At each end of a row of battery cells, a bare aluminium end plate presses on the last cell with 2.6 kN. The plate is earthed, while the cells can be at 642 V. Please design the insulation between them, for 1000 V DC. It must also close the two upright corners of the row.

The cell is 148 mm wide and 120 mm high. Insulating films already cover the row's long sides. Their outer faces are 149 mm apart, and they stop 0.5 mm short of the cell's end face. Earthed steel bands run along the row outside them, with their inner faces 151 mm apart. At each corner joint we want at least 14 mm of surface path from cell to earthed metal. At the bottom, a film tray rises 13 mm across the row's end. The end plate covers the cell from 13.5 to 103.5 mm above its foot. The part must be flame retardant. Quantity: 400,000 a year.

Solid film insulates in far less room than air, so this is one piece of 0.5 mm flame-retardant polycarbonate, folded into a U. The fold carries the film round the row's corner without a seam at the cell's edge.

Inside, the U is 149 mm wide and fits over the side films. Outside it is 150 mm, which leaves 0.5 mm to the bands on each side. The flaps are 20 mm deep and overlap the side films by 19 mm, more than the 14 mm path asked for.

It is 120 mm high, as the cell is, so its lower 13 mm stand inside the tray and no straight gap is left at the bottom.

The end plate's force is harmless to it: 2.6 kN over 148 x 90 mm is 0.2 MPa.

The blank is cut on a steel-rule die. Its flaps are folded hot, so that they keep their shape and don't spring away from the row.

The model, in build123d:

```python
"""End liner, lying down: its 120 mm height runs along X, centred on the origin, so the cell's foot is at one end, 60 from it.
The face toward the end plate is at z = 0, and the flaps point down."""

from build123d import *

cell_w = 148
cell_h = 120
film = 0.5
wrap = 20


def level(z):
    return Plane.XY.offset(z)


end_liner_w = cell_w + 4 * film
span = end_liner_w
depth = wrap
t = film
run = cell_h

with BuildPart() as p:
    with BuildSketch(Plane.YZ), Locations((0, -depth)):
        RectangleRounded(span, 2 * depth, 2 * t)
        RectangleRounded(span - 2 * t, 2 * (depth - t), t, mode=Mode.SUBTRACT)
    extrude(amount=run / 2, both=True)
    split(bisect_by=level(-depth))

result = p.part
```
